Each tooth of a motor's stator carries a coil, and this part keeps the coil's end turns off the iron. One shape must serve both ends of the stack: 288,000 a year. The datum is the stack's end face, with the tooth's centre line and the motor axis.

- Tooth: 11 wide, radius 41 to 52; the next teeth stand 30° away.
- Two 2 mm holes in the yoke, at radius 54.5, 4.5 either side of the centre line.
- Slot films stand 3.75 proud beside the tooth. The wire turns over above them.
- Coil: 0.55 wire; its ends rise 9.6 at the tip and 12.4 at the yoke.
- The coil's two wires leave outward at -8° and +1° from the tooth.
- At the rear, a wiring carrier rests 12.5 above the datum at radius 52 to 53.5. Its tongue, 1.8 wide and 2 deep, enters at +8°.
- The rotor turns inside radius 39.
- 360 V; hot winding.

It is a saddle between two cheeks, moulded in flame-retardant PBT-GF30, which insulates and stays stiff beside a hot coil.

The saddle is 4.75 high: 3.75 for the film and 1 for the rounded corner over which the wire turns. It is hollow from below, which leaves walls and roof of 1.5 mm like the cheeks, so the part cools evenly.

The inner cheek is 10 high and the outer one 12.5, just above the coil at each place. Both stop 0.3 mm short of the middle between teeth, so neighbours don't touch.

Three notches in the outer cheek, 2 wide and 2.5 deep, pass the coil's two wires and take the carrier's tongue. Two 1.9 mm pegs under a thin foot locate the part while it is wound. Everything draws straight off the face that lies on the stack. The cheeks' edges are left sharp, so the wire must be guided clear of them.

CAD program (build123d, mm):

```python
"""Tooth insulator. End cap of a tooth: a hollow saddle between two cheeks as wide as the coil, pegged into the yoke; z = 0 lies on the stack's end."""

import math
from build123d import *

DRAFT = 1
TEETH = 12
TOOTH_W = 11
TIP_R = 41
YOKE_R = 52
TOOTH_PITCH = 360 / TEETH
LINER_CUFF = 3.75
COIL_CORNER = 1
SADDLE_H = LINER_CUFF + COIL_CORNER
CHEEK_T, INNER_CHEEK_H, CHEEK_H, CHEEK_GAP, CHEEK_NOTCH = 1.5, 10, 12.5, 0.3, (2, 2.5)
PEG_R, PEG_PITCH, PEG_HOLE, PEG_D, PEG_L, PEG_FOOT_R = 54.5, 9, 2, 1.9, 2.5, 56
START_ANGLE, FINISH_ANGLE, TONGUE_ANGLE = -8, 1, 8  # from a tooth's middle: its coil's two ends, and the carrier's tongue


def outline(points, plane=Plane.XY):
    """A sketch through corners (x, y) or (x, y, radius)."""
    with BuildSketch(plane) as sketch:
        with BuildLine():
            Polyline([p[:2] for p in points], close=True)
        make_face()
        for radius in sorted({p[2] for p in points if len(p) > 2}):
            spots = [Vector(p[:2]) for p in points if p[2:] == (radius,)]
            fillet([v for v in sketch.vertices() if any((Vector(v) - s).length < 1e-4 for s in spots)], radius)
    return sketch.sketch


def holes_at(points, z, flipped=False):
    """Places for holes that go down from z, or up from it if flipped."""
    return Locations([Location((x, y, z), (180 * flipped, 0, 0)) for x, y in points])


PEGS = [(PEG_R, side * PEG_PITCH / 2) for side in (-1, 1)]


def half_pitch(radius, gap=0):
    """From a tooth's centre line to within gap of the slot's middle, at that distance along the tooth."""
    half = math.radians(TOOTH_PITCH / 2)
    return radius * math.tan(half) - gap / math.cos(half)


def on_cheek(angle):
    """The middle of a tooth insulator's outer cheek, at that angle from the tooth."""
    x = YOKE_R + CHEEK_T / 2
    return x, x * math.tan(math.radians(angle))


def make_peg():
    """A locating peg along -Z."""
    with BuildPart() as peg:
        Cylinder(PEG_D / 2, PEG_L, align=(Align.CENTER, Align.CENTER, Align.MAX))
        chamfer(peg.edges().sort_by(Axis.Z)[0], 0.3)
    return peg.part


half, (notch_w, notch_h) = TOOTH_W / 2, CHEEK_NOTCH
saddle = [(-half, 0), (0.05 - half, SADDLE_H, COIL_CORNER), (half - 0.05, SADDLE_H, COIL_CORNER), (half, 0)]
with BuildPart() as insulator:
    for x, height in ((TIP_R - CHEEK_T, INNER_CHEEK_H), (YOKE_R, CHEEK_H)):
        with BuildSketch():
            with Locations((x, 0)):
                Rectangle(CHEEK_T, 2 * half_pitch(x, CHEEK_GAP), align=(Align.MIN, Align.CENTER))
        extrude(amount=height, taper=0.6)
    extrude(outline(saddle, Plane.YZ.offset(TIP_R - CHEEK_T / 2)), YOKE_R - TIP_R + CHEEK_T, dir=(1, 0, 0))
    with BuildSketch():
        with Locations(((TIP_R + YOKE_R) / 2, 0)):
            RectangleRounded(YOKE_R - TIP_R, TOOTH_W - 2 * CHEEK_T, 0.8)
    extrude(amount=SADDLE_H - CHEEK_T, taper=DRAFT, mode=Mode.SUBTRACT)
    with BuildSketch():
        with Locations((PEG_FOOT_R, 0)):
            Rectangle(PEG_FOOT_R - on_cheek(0)[0], PEG_PITCH + 2 * PEG_HOLE, align=(Align.MAX, Align.CENTER))
    extrude(amount=CHEEK_T, taper=DRAFT)
    with holes_at(PEGS, 0):
        add(make_peg())
    with holes_at([on_cheek(angle) for angle in (START_ANGLE, FINISH_ANGLE, TONGUE_ANGLE)], CHEEK_H):
        Box(2 * CHEEK_T, notch_w, 2 * notch_h, mode=Mode.SUBTRACT)

result = insulator.part
```
